- Upright between the two doors below a spin coater's worktop. Both doors shut against it, and it closes the front edge of the partition between a solvent bay (left) and an electrical bay (right).
- Datum: x from the middle of the 4 mm gap between the doors, z from the bay floor. The ceiling is at z 640.
- The partition's front edge lies 10 mm behind the doors' backs, at x -68 to -58.
- The floor has a mortise of 104 x 10.4 mm, 3 mm deep, centred at x -14.
- It holds two catch magnets, 12 x 4 mm with M3 screws, at x ±22, z 500; two M12 x 1 door switches at x ±22, z 560; and a 22 mm key latch, head 28 x 3 mm, at x -17, z 420, behind the left door.
- The latch's keeper on the right door begins at x 44.
- Spilt solvent can stand 20 mm deep at its foot.
- 30 a year.

The mullion has to fill 10 mm between doors and partition, so I rout it from 10 mm polypropylene sheet. PP stands the solvents and welds to the floor, partition and ceiling, which makes the foot tight against spills.

It is 108 mm wide. The left edge is flush with the partition's solvent side, and the right edge stops 4 mm short of the keeper. The left door laps it by 66 mm and the right one by 38 mm.

The latch's head sits in a recess 3 mm deep; if it stood proud, the left door couldn't close over it. That leaves 7 mm for the latch's nut to clamp. The magnets lie flush in 4 mm seats, with 6 mm of sheet below for the M3 threads. The switch holes are tapped right through, so each switch can be screwed nearer to its door or further away.

A 3 mm tongue on the lower edge drops into the floor's mortise and sets the piece fore and aft for welding. Every recess opens to the front, so one set-up cuts them all.

The model, in OpenSCAD:

```openscad
// Mullion. Closes the partition's front edge; both doors shut against it.
// It is drawn lying on its back: y is the height above the bay floor, z = 0 the back and z = PLATE the front.
// Constants that end in _Z, and the second figure of LATCH_AT, are heights above the room's floor, 60 mm below the bay floor.

$fn = 96;

PLATE = 10;
FLOOR_Z = 60;
TRAY_Z = 710;
BAY_H = TRAY_Z - PLATE - FLOOR_Z;
// tongues locate the panels in routed mortises for welding
TONGUE_L = 80;
TONGUE_H = 3;
TONGUE_RAMP = 5;
OUTLINE_R = 6;
PARTITION_X = -68;  // its wet face
MULLION_X = 40;  // its right edge
MULLION_MID = (PARTITION_X + MULLION_X) / 2;
CATCH_X = 22;
CATCH_Z = 560;
CATCH_D = 12;
CATCH_T = 4;
CATCH_SEAT_D = CATCH_D + 0.5;
DOOR_SWITCH_Z = 620;
SWITCH_D = 12;
LATCH_AT = [-17, 480];
LATCH_D = 22;
LATCH_HEAD = [28, 3];
eps = 0.01;

module holes(points, d, z0, z1) {
    for (p = points)
        translate([p[0], p[1], z0])
            cylinder(d = d, h = z1 - z0);
}

// On a panel's edge; it points along y and reaches into the panel.
module tongue() {
    tip = TONGUE_L / 2;
    root = tip + TONGUE_RAMP;
    polygon([
        [root, -TONGUE_H], [root, 0], [tip, TONGUE_H],
        [-tip, TONGUE_H], [-root, 0], [-root, -TONGUE_H]
    ]);
}

module outline() {
    // rounds the inner corners at the tongue's root
    offset(r = -OUTLINE_R) offset(delta = OUTLINE_R) {
        translate([PARTITION_X, 0])
            square([MULLION_X - PARTITION_X, BAY_H]);
        translate([MULLION_MID, 0])
            rotate(180) tongue();
    }
}

catches = [for (s = [-1, 1]) [s * CATCH_X, CATCH_Z - FLOOR_Z]];
switches = [for (s = [-1, 1]) [s * CATCH_X, DOOR_SWITCH_Z - FLOOR_Z]];
latch = [[LATCH_AT[0], LATCH_AT[1] - FLOOR_Z]];

difference() {
    linear_extrude(PLATE) outline();
    holes(catches, CATCH_SEAT_D, PLATE - CATCH_T, PLATE + eps);
    holes(catches, 3, -eps, PLATE + eps);  // M3
    holes(switches, SWITCH_D, -eps, PLATE + eps);  // M12 x 1
    holes(latch, LATCH_HEAD[0] + 0.5, PLATE - LATCH_HEAD[1], PLATE + eps);
    holes(latch, LATCH_D + 0.5, -eps, PLATE + eps);
}
```
